- One 40 A pole of a trunking feed unit, running at one height from contact tip to cable terminal.
- Measured from the tip and from the unit's upright mid-plane.
- Tip: 2 mm thick, 3.2 high, 3.75 mm from the mid-plane, gripped over 15 mm.
- Front guide: 2.2 x 6.2 mm slot at 35 to 37.5 mm. A comb slot 2.2 mm wide follows at 68.75 to 71.25 mm, still 3.75 mm from the mid-plane.
- Rear guide: slot from 130.5 mm on, 11.25 mm from the mid-plane. It is 2.6 x 6.6 mm at its mouth and tapers to 2.2 x 6.2 mm at 149.5 mm.
- Plugging pushes and pulls the bar; the faces at 37.5 and 130.5 mm can take this.
- Terminal cage 6.6 mm wide inside; the tail's end sits between 164 and 166 mm.
- The neighbouring pole runs 7.5 mm further out and has climbed clear by 79 mm.
- Two per unit, one each side of the mid-plane; 60,000 a year.

The bar must move 7.5 mm sideways between the comb and the rear slot, and there is room for that only once the neighbouring pole has climbed away. I put the joggle at 78 mm, where its first bend clears the comb. It runs at 45 degrees and is finished by about 87 mm.

The bar is blanked from 2 mm copper strip and then bent. The inside radius is 2 mm, equal to the thickness, which the copper takes without cracking. The outline is symmetrical about its centre line, so the same part turned over serves the other side.

A 2 x 6 mm section carries 40 A at 3.3 A/mm² and fits the cage with 0.3 mm a side. The tip narrows to 3.2 mm for the contact. Lugs 7.5 mm across sit 0.3 mm behind the front slot's face and 0.3 mm ahead of the rear one, and take the plugging force in both directions.

CAD program (build123d, mm):

```python
"""Inner conductor. x runs from the tip; y = 0 is the middle of the tip's thickness, 3.75 mm out from the unit's mid-plane, and +y points outward."""

from math import cos, radians, sin, tan
from build123d import *

WALL = 2.5
PLAY = 0.2
SLEEVE = 45.5
BAR_T = 2
TIP_W = 3.2
POLE_PITCH = 7.5
INNER_Y, OUTER_Y = POLE_PITCH / 2, 1.5 * POLE_PITCH
TIP_L, BAR_W, LUG_W, LUG_L = 15, 6, 7.5, 5
FLOAT = 0.3
CRANK_X = 54
JOGGLE_X = 78
JOGGLE_ANGLE = 45
CARRIER_X = 35
BULKHEAD_X = 145
COLLAR_L = 4.5
LIVE_COLLAR_L = 12  # the rear guide reaches this far forward of the bulkhead, the wall that carries it
CAGE_L = 10
CAGE_T = 2
GUARD_KNEE = 1.3
GUARD_LEG = 2.9
GUARD_ANGLE = 45
GUARD_L = GUARD_KNEE + GUARD_LEG * cos(radians(GUARD_ANGLE)) + CAGE_T / 2 * sin(radians(GUARD_ANGLE))
TAIL_SEAT = 2
POCKET_L = COLLAR_L + CAGE_L + GUARD_L + 2 * PLAY
TAIL_END = BULKHEAD_X + POCKET_L + TAIL_SEAT - FLOAT - PLAY


def straights(legs, t):
    """The flat length of each leg. A leg is (length between mid-line corners, turn after it, inside radius)."""
    setbacks = [(r + t / 2) * tan(radians(min(abs(turn), 90) / 2)) for _, turn, r in legs]
    return [leg[0] - before - after for leg, before, after in zip(legs, [0] + setbacks, setbacks)]


def folded(start, heading, legs, t):
    """The section of a strip that is bent along its legs."""
    with BuildSketch() as strip:
        with BuildLine():
            at, way = Vector(start), Vector(heading)
            for flat, (_, turn, r) in zip(straights(legs, t), legs):
                edge = Line(at, at + way * flat)
                if turn:
                    edge = JernArc(edge @ 1, way, r + t / 2, turn)
                at, way = edge @ 1, edge % 1
        trace(line_width=t)
    return strip.sketch


def conductor_outline(rise=0, stretch=0):
    """Corners (x, z, radius) from the tip. One pair of lugs bears on the front guide, the other on the rear guide."""
    front, rear = CARRIER_X + WALL + FLOAT, BULKHEAD_X - WALL - LIVE_COLLAR_L - FLOAT + stretch

    def edge(side):
        tip, bar, lug = side * TIP_W / 2, side * BAR_W / 2, side * LUG_W / 2
        knee = CRANK_X - bar * tan(radians(45 / 2))
        crank = [(knee, bar, 6 - bar), (knee + rise, rise + bar, 6 + bar)] if rise else []
        lugs = [(0, bar, 0.2), (0, lug, 0.3), (LUG_L, lug, 2), (LUG_L + 2, bar, 2)]
        return [(0, tip, 0.6), (TIP_L, tip, 2), (TIP_L + 3, bar, 2), *[(front + x, z, r) for x, z, r in lugs], *crank,
                *[(rear - x, rise + z, r) for x, z, r in lugs[::-1]], (TAIL_END + stretch, rise + bar, 0.5)]

    return edge(-1) + edge(1)[::-1]


def joggle_legs(start, knee, step):
    slope = step / sin(radians(JOGGLE_ANGLE))
    rest = TAIL_END - knee - slope * cos(radians(JOGGLE_ANGLE))
    return [(knee - start, JOGGLE_ANGLE, BAR_T), (slope, -JOGGLE_ANGLE, BAR_T), (rest, 0, 0)]


INNER_LEGS = joggle_legs(0, JOGGLE_X, OUTER_Y - INNER_Y)
corners = conductor_outline()
legs = INNER_LEGS
start = (0, 0)
heading = (1, 0)

with BuildPart() as bar:
    with BuildSketch(Plane.XZ) as outline:
        Polygon(*[(x, z) for x, z, _ in corners], align=None)
        for x, z, r in corners:
            fillet(outline.vertices().sort_by_distance((x, z))[0], r)
    extrude(amount=SLEEVE, both=True)
    with BuildSketch():
        add(folded(start, heading, legs, BAR_T))
    extrude(amount=SLEEVE, both=True, mode=Mode.INTERSECT)

result = bar.part
```
